Before cooling, a cryopump is evacuated by a roughing pump, whose hose ends in a KF25 flange. We need the port that the hose is clamped to.

It stands out horizontally from an upright round fitting, 19 mm outside, which has a 14 mm hole in its side. Behind that hole, gas arrives through a 15 mm bore with a 6.35 mm tube in the middle. Taking the fitting's axis as datum, the KF25 sealing face lies 47 mm out, which brings the clamp outside the vessel.

The mating ring is a standard KF25 centring ring, and the clamp a standard hinged one. When not in use, the port is closed with a blank.

Inside there is high vacuum against the atmosphere, and during regeneration wet nitrogen at up to 65 °C and 20 kPa gauge. The joint to the fitting must be helium-tight. Quantity: 300 a year.

A KF25 face at one end and a round fitting at the other decide most of this port. It is turned from 304L bar, which suits wet gas and vacuum, and is TIG welded to the fitting.

The flange follows the standard: a 40 mm rim 3 mm thick, a 15° back for the clamp, and a recess 26.2 mm wide and 2.5 mm deep that centres the ring.

Behind it the neck narrows to 18 mm. That is just less than the fitting's 19 mm, so it doesn't overhang the curved side. A saddle of 19 mm diameter is milled into the end, with its axis 47 mm from the sealing face, so the stub sits square and at the right distance for welding. It can still slide along the fitting and turn about it, so a 14 mm plug through the bore into the fitting's hole lines the two up until the stub is tacked.

The bore is 14 mm, like the hole it meets, and leaves a 2 mm wall. Its 154 mm² slightly exceeds the π/4 × (15² - 6.35²) = 145 mm² through which the gas arrives, so a wider bore would gain little.

The model, in build123d:

```python
"""Roughing stub. The sealing face is at z = 0, and the fitting's axis at z = 47."""

from math import radians, tan
from build123d import *

BORE_1 = 45
TEE_D = 19
STUB_L = 47
STUB_D = 18
STUB_BORE = 14
KF_D = 40
KF_RIM = 3
KF_RECESS = 26.2
KF_DEPTH = 2.5
KF_SLOPE = tan(radians(15))


def rod(d, start, end, at=((0, 0),), mode=Mode.ADD):
    with Locations(*[(x, y, (start + end) / 2) for x, y in at]):
        Cylinder(d / 2, abs(end - start), mode=mode)


def bore(d, start, end, at=((0, 0),)):
    rod(d, start, end, at, Mode.SUBTRACT)


def turned(*outline, mode=Mode.ADD):
    """Revolves an outline of (diameter, z)."""
    with BuildSketch(Plane.XZ) as half:
        Polygon(*[(d / 2, z) for d, z in outline], align=None)
    revolve(half.sketch, Axis.Z, mode=mode)


def cross_hole(d, z, *angles):
    with Locations(*[Pos(0, 0, z) * Rot(0, 0, a) * Rot(0, 90, 0) for a in angles]):
        Cylinder(d / 2, BORE_1 + 1, mode=Mode.SUBTRACT)


def kf_flange(neck, length):
    turned((0, 0), (KF_D, 0), (KF_D, KF_RIM), (neck, KF_RIM + KF_SLOPE * (KF_D - neck) / 2), (neck, length), (0, length))
    bore(KF_RECESS, 0, KF_DEPTH)


with BuildPart() as stub:
    kf_flange(STUB_D, STUB_L - 5)
    bore(STUB_BORE, 0, STUB_L)
    cross_hole(TEE_D, STUB_L, 0)  # saddle for the round fitting

result = stub.part
```
